- Takes the furnace's power plug and passes the current to two electrode tabs, one on each side of it. The boat draws 8 kW at 40 kHz.
- Datum: midway between the tabs, at their free ends and at the edge nearer the rods.
- Tabs: 24.25 mm apart, 30 mm high, with 40 mm of length to bear on.
- Two 8 mm rods cross 10 and 30 mm in from the free ends, 9 mm from the datum edge. They clamp with about 500 N in all.
- Plug: 8 mm, entering from the free end, 21 mm from the datum edge. It needs 25 mm of depth and bears on a 90° cone, 15 mm at the mouth.
- A second plug, 82 mm away in height, enters another socket on the same boat. Graphite grows by 7.6 µm/m K from 20 to 480 °C.
- Silane and ammonia plasma, acid cleaning; no metal.
- 1,000 a year.

The current has to get from a round plug into two flat tabs, so the block is solid graphite, 24.25 x 40 x 30 mm, milled, with both contact faces ground. The rods pass through 8.2 mm holes.

The plug makes contact on the cone, not in the bore, so the bore can be loose. Between cold and hot, the 82 mm between the plugs grows by 82 x 7.6 x 10⁻⁶ x 460 = 0.29 mm. A bore of 8.6 mm gives 0.6 mm of play for that and for errors in spacing.

At 21 mm from the datum edge the bore passes beside the first rod hole with 3.6 mm of graphite between them, and 4.7 mm remains on its other side. The cone is 15 mm wide at the mouth and only 3.2 mm deep, so it ends before the first rod hole begins.

CAD program (CadQuery, mm):

```python
"""Socket block. The origin is midway along its length, 20 mm in from the brief's datum at the tabs' free ends, which lie towards +Y."""

import cadquery as cq

PLATE_T = 2.25
GAP = 11
PITCH = PLATE_T + GAP
ROW_HOLE = 8.2
BLOCK_W = 2 * PITCH - PLATE_T
BLOCK_L = 40
BLOCK_H = 30
ROW_SPACING, ROW_EDGE = 20, 9
PLUG_D, PLUG_PLAY, SOCKET_DEPTH, SOCKET_MOUTH, SOCKET_Z = 8, 0.6, 25, 15, 21
SOCKET_D = PLUG_D + PLUG_PLAY


def make_standard_block():
    return (
        cq.Workplane("XY")
        .box(BLOCK_W, BLOCK_L, BLOCK_H, centered=(True, True, False))
        .faces(">X")
        .workplane(origin=(0, 0, ROW_EDGE))
        .rarray(ROW_SPACING, 1, 2, 1)
        .hole(ROW_HOLE)
    )


result = (
    make_standard_block()
    .faces(">Y")
    .workplane(origin=(0, BLOCK_L / 2, SOCKET_Z))
    .cskHole(SOCKET_D, SOCKET_MOUTH, 90, SOCKET_DEPTH)
)
```
